- Body of a toy accordion's left-hand end: reeds on the bellows side, valve levers on the other, airtight between them at 1.5 kPa.
- Datum: centre of the lower rim, z up to the bellows rim at 47. Outline there 200 x 100, R14.
- Bellows frame, 194.6 x 94.6 x 15 deep: sits inside, flush with the rim, sealed all round.
- Reed plate, 84 x 70, underside at z 39.95, centred on x 30. Six 2.2 x 6.5 screws at x −3, 30, 63, y ±31 draw it down onto a 3 mm foam gasket, squeezed to 1.95. It needs separate chambers, 20 wide at x 0 and 60 wide at x 40, 48 long.
- Levers at x −27, 0, 27 on a 2 x 76 rod at y −44, z 5; hubs 16 wide. Pads close upwards at y −20, z 20.8. Noses, up to z 21.8, stop at y −34.5.
- Buttons, 12 across, leave the front at z 20.5 and climb 1.4.
- Bottom cover, 194 x 94 x 2: 2.2 screws at (±80, ±38), (±13.5, −33), (0, 33), from z 21.
- Each end, z 25.5: two 1.5 straps with 6.6 holes; the outer one pulls with up to 95 N.
- 100,000 a year.

The case has to separate bellows air from the open lever room, so a 2.5 mm deck crosses it at z 29.5 to 32. It is an ABS injection moulding with 1° draft. Three slides form the front and the two ends.

- **Valve seats:** 10 mm tubes reach down from the deck to the pads. At 1.5 kPa the air pushes on a pad with only 0.12 N.
- **Rod:** posts hang from the deck with notches open below, so rod and levers go in together and the cover can cap them.
- **Screws:** the 8.5 mm pilots end at the deck's underside, so none leaks.
- **Straps:** a 6.5 mm spigot stands 2.7 mm proud. Two straps make 3.0 mm, so the screw's head clamps them. At the root, 95 N x 2.25 mm / 26.5 mm³ = 8.1 MPa.
- **Button holes:** 12.6 wide and 14 tall, for the climb.
- **Cover:** nine ledges carry its rim.
- **Gate stubs:** 0.5 mm pockets make room for those of the frame and the cover.

CAD program (FreeCAD, mm):

```python
"""Bass case."""

import math
import FreeCAD as App
import Part
from FreeCAD import Vector

WIDTH, DEPTH, CORNER = 200, 100, 14
WALL, THIN, DRAFT, ROOT_R = 2.5, 2, 1, 0.8
LEAN_IN = math.tan(math.radians(DRAFT))
PILOT = 1.7
BOSS = 5
PILOT_DEEP = 8.5
LONG_SCREW = 9.5
LONG_PILOT = LONG_SCREW + 1
THROUGH = WALL + 1
SPIGOT_D, SPIGOT_H, SPIGOT_PILOT = 6.5, 2.7, 2.3  # the straps hang on spigots, under 2.9 washer head screws
POCKET_W, POCKET_DEEP = 8, 0.5  # in a wall, for the gate stub of the piece that fits against it
FLANGE = 2
REED_FOAM = 3
PAD_FOAM = 2
SQUEEZED = 0.65
BUTTON_L = 10.5
ROD = 2
END_PLAY = 0.2
ARM = 4
STEM = 5
PALLET_T = 1.5
SPRING_L = 12
NOSE = 2
PAD_SEAT = PAD_FOAM * SQUEEZED + PALLET_T
FEET = [(x, y) for x in (-80, 80) for y in (-38, 38)]
BASS_H = 47
DECK, TOWER, TOWERS = 29.5, 21, FEET + [(-13.5, -33), (13.5, -33), (0, 33)]  # for the cover's screws; the middle ones hold it where the levers' springs and the player's hand press on it
BASS_X, BASS_BUTTON_Z, BASS_PROUD, BASS_HOLE = [-27, 0, 27], 20.5, 4.5, 12.6  # air valve, bass, chord
BASS_PIVOT_Y, BASS_PIVOT_Z, BASS_HUB, BASS_SWING = -44, 5, 16, 11.5
BASS_PALLET = 24
BASS_ROD = 76
BASS_RISE = 1.4
STOP_L = 6.5
VALVE_HOLE, LIP_D = 8, 10  # narrow seats at the ends of short tubes, which the bellows' pressure has little hold on
RIB = 1.5
LEDGES = [(x, y) for x in (-44, 0, 44) for y in (-46, 46) if x or y > 0], [(x, y) for x in (-96, 96) for y in (-12, 12)]  # for the rim of the bottom cover
STRAP_Z = 25.5
KEY_PITCH = 20
BASS_REEDS = dict(push="C3 C4 E4 G4".split(), pull="G3 B3 D4 G4".split(), cells=[1, 3], length=48)
CHAMBER_H = 6
CHAMBER_WALL = 1.6
GASKET_WEB = 4
PLATE_UP = CHAMBER_H + REED_FOAM * SQUEEZED
BASS_BUTTON = Vector(0, BUTTON_L - BASS_PROUD - DEPTH / 2 + 0.5 - BASS_PIVOT_Y, BASS_BUTTON_Z - BASS_PIVOT_Z)
BASS_STOP = App.Rotation(Vector(1, 0, 0), -BASS_SWING).multVec(BASS_BUTTON + Vector(0, ARM, 0)) + Vector(0, NOSE, 0)
BASS_SEAT = THIN - BASS_PIVOT_Z + SPRING_L
BASS_BAR = BASS_SEAT + ARM / 2
LIP_Z = BASS_PIVOT_Z + BASS_BAR + ARM / 2 + PAD_SEAT
BASS_DECK = Vector(1.5 * KEY_PITCH, 0, DECK + WALL)
STRAP_X = WIDTH / 2 - (BASS_H - STRAP_Z) * LEAN_IN


def outline(w, d, r, x, y, z):
    """Level rectangle around (x, y), with corners of radius r."""
    if not r:
        corners = [Vector(x + i * w / 2, y + j * d / 2, z) for i, j in ((1, 1), (-1, 1), (-1, -1), (1, -1))]
        return Part.makePolygon(corners + corners[:1])
    arcs = [
        Part.makeCircle(r, Vector(x + i * (w / 2 - r), y + j * (d / 2 - r), z), Vector(0, 0, 1), start, start + 90)
        for i, j, start in ((1, 1, 0), (-1, 1, 90), (-1, -1, 180), (1, -1, 270))
    ]
    lines = [
        Part.makeLine(a.valueAt(a.LastParameter), b.valueAt(b.FirstParameter))
        for a, b in zip(arcs, arcs[1:] + arcs[:1])
    ]
    return Part.Wire([edge for pair in zip(arcs, lines) for edge in pair])


def block(w, d, r, z0, z1, at=((0, 0),), taper=DRAFT):
    """Drafted blocks with corners of radius r, narrowing from z0 to z1."""
    lean = abs(z1 - z0) * math.tan(math.radians(taper))
    return [
        Part.makeLoft(
            [outline(w, d, r, x, y, z0), outline(w - 2 * lean, d - 2 * lean, max(r - lean, 0), x, y, z1)],
            True,  # solid
            True,  # ruled
        )
        for x, y in at
    ]


def pegs(d, z0, z1, at, taper=DRAFT):
    """Drafted round pegs, narrowing from z0 to z1."""
    h = abs(z1 - z0)
    end_r = d / 2 - h * math.tan(math.radians(taper))
    return [Part.makeCone(d / 2, end_r, h, Vector(x, y, z0), Vector(0, 0, z1 - z0)) for x, y in at]


def pilots(z0, z1, at):
    """Straight holes for screws, from z0 up to z1."""
    return [Part.makeCylinder(PILOT / 2, z1 - z0, Vector(x, y, z0)) for x, y in at]


def slot(d, rise, middle, along):
    """Upright slot of width d, swept from its middle along a level vector."""
    up = Vector(0, 0, 1)
    across = up.cross(along).normalize() * (d / 2)
    low, high = middle - up * (rise / 2), middle + up * (rise / 2)
    wire = Part.Wire([
        Part.Arc(low - across, low - up * (d / 2), low + across).toShape(),
        Part.makeLine(low + across, high + across),
        Part.Arc(high + across, high + up * (d / 2), high - across).toShape(),
        Part.makeLine(high - across, low - across),
    ])
    return Part.Face(wire).extrude(along)


def bearing_spots(levers, hub, y, tall=0):
    """Posts on both sides of each hub; tall ones have lost some thickness to their draft where the hub runs."""
    return [(x + side * (hub / 2 + END_PLAY + THIN / 2 - tall * LEAN_IN), y) for x in levers for side in (-1, 1)]


def strap_spot(side, out):
    """On the right (1) or left (-1) wall."""
    return Vector(side * (STRAP_X + out), 0, STRAP_Z)


def spigot(side):
    """A strap's hole bears on this, and its screw's head seats on it."""
    h = SPIGOT_H + 0.5
    return Part.makeCone(SPIGOT_D / 2, SPIGOT_D / 2 - h * LEAN_IN, h, strap_spot(side, -0.5), Vector(side, 0, 0))


def pair_x(reeds):
    return [(k - (len(reeds["push"]) - 1) / 2) * KEY_PITCH for k in range(len(reeds["push"]))]


def cells(reeds):
    """Middle and width of each chamber."""
    return [(pair_x(reeds)[sum(reeds["cells"][:k])] + (n - 1) * KEY_PITCH / 2, n * KEY_PITCH) for k, n in enumerate(reeds["cells"])]


def plate_screws(reeds):
    count, end = len(reeds["push"]) // 2 + 1, pair_x(reeds)[-1] + 3
    return [(end * (2 * k / (count - 1) - 1), side * (reeds["length"] / 2 + GASKET_WEB + 3)) for k in range(count) for side in (-1, 1)]


def chambers(reeds):
    """Chamber walls and screw bosses, standing on a deck."""
    span, length = len(reeds["push"]) * KEY_PITCH, reeds["length"] + GASKET_WEB
    walls = block(span + CHAMBER_WALL, length + CHAMBER_WALL, THIN, 0, CHAMBER_H)[0]
    for x, w in cells(reeds):
        walls = walls.cut(block(w - CHAMBER_WALL + 0.2, length - CHAMBER_WALL + 0.2, 1, CHAMBER_H, 0, [(x, 0)]))
    return walls.fuse(pegs(BOSS, 0, PLATE_UP, plate_screws(reeds))).cut(pilots(0, PLATE_UP, plate_screws(reeds)))


BASS_MOUTH = BASS_H * LEAN_IN + THIN  # from the widest outline to the opening underneath


def bass_room():
    """The room for the levers, under the deck."""
    room = block(WIDTH - 2 * BASS_MOUTH, DEPTH - 2 * BASS_MOUTH, CORNER - BASS_MOUTH, 0, DECK)[0]
    top = max(room.Faces, key=lambda face: face.CenterOfMass.z)
    return room.makeFillet(ROOT_R, top.Edges)


bearings = bearing_spots(BASS_X, BASS_HUB, BASS_PIVOT_Y - 0.5, DECK - BASS_PIVOT_Z)
valves = [(x, BASS_PIVOT_Y + BASS_PALLET) for x in BASS_X]
stop_y = BASS_PIVOT_Y + BASS_STOP.y - (DECK - BASS_PIVOT_Z - BASS_STOP.z - STEM / 2) * LEAN_IN

case = block(WIDTH, DEPTH, CORNER, BASS_H, 0)[0]
bottom = min(case.Faces, key=lambda face: face.CenterOfMass.z)
case = case.makeFillet(1.2, bottom.Edges)
case = case.cut(block(WIDTH - 2 * WALL, DEPTH - 2 * WALL, CORNER - WALL, BASS_H, DECK + WALL))
case = case.cut(bass_room())
# Pockets for the gate stubs of the frame, which goes in either way round, and of the end cover
case = case.cut(block(2 * POCKET_DEEP, POCKET_W, 0, BASS_H, BASS_H - FLANGE - POCKET_DEEP, [(side * (WIDTH / 2 - WALL), 0) for side in (-1, 1)]))
case = case.cut(block(POCKET_W, 2 * POCKET_DEEP, 0, 0, THIN, [(0, DEPTH / 2 - BASS_MOUTH)]))
case = case.fuse(chambers(BASS_REEDS).translated(BASS_DECK))
case = case.fuse(pegs(LIP_D, LIP_Z, DECK, valves, taper=-DRAFT))
case = case.cut(pegs(VALVE_HOLE, DECK + WALL, LIP_Z, valves, DRAFT / 2))
case = case.fuse(block(WALL, STOP_L, 0, DECK, BASS_BUTTON_Z, [(x, stop_y + STOP_L / 2) for x in BASS_X]))  # stops for the levers
case = case.fuse(block(THIN, 8, 0, DECK, BASS_PIVOT_Z - ROD / 2, bearings))
notches = slot(  # notches for the rod
    ROD + 0.05, ROD, Vector(-BASS_ROD / 2, BASS_PIVOT_Y, BASS_PIVOT_Z - ROD / 2), Vector(BASS_ROD, 0, 0)
)
case = case.cut(notches)
case = case.fuse(pegs(BOSS, DECK, TOWER, TOWERS))
case = case.cut(pilots(TOWER, TOWER + PILOT_DEEP, TOWERS))
case = case.fuse(block(RIB, 5, 0, DECK, THIN, LEDGES[0], taper=DRAFT / 2))
case = case.fuse(block(5, RIB, 0, DECK, THIN, LEDGES[1], taper=DRAFT / 2))
case = case.fuse(block(8, SPIGOT_D - 0.5, 0, DECK, STRAP_Z - SPIGOT_D / 2, [(side * (STRAP_X - 5), 0) for side in (-1, 1)]))
for side in (1, -1):
    case = case.fuse(spigot(side))
    case = case.cut(Part.makeCylinder(SPIGOT_PILOT / 2, LONG_PILOT, strap_spot(side, SPIGOT_H), Vector(-side, 0, 0)))
button_y = (BASS_H - BASS_BUTTON_Z) * LEAN_IN - DEPTH / 2
button_holes = [  # a button rises a little as its lever rocks
    slot(BASS_HOLE, BASS_RISE, Vector(x, button_y - THROUGH, BASS_BUTTON_Z + BASS_RISE / 2), Vector(0, 2 * THROUGH, 0))
    for x in BASS_X
]
case = case.cut(button_holes)

result = case.removeSplitter()
Part.show(result)
```
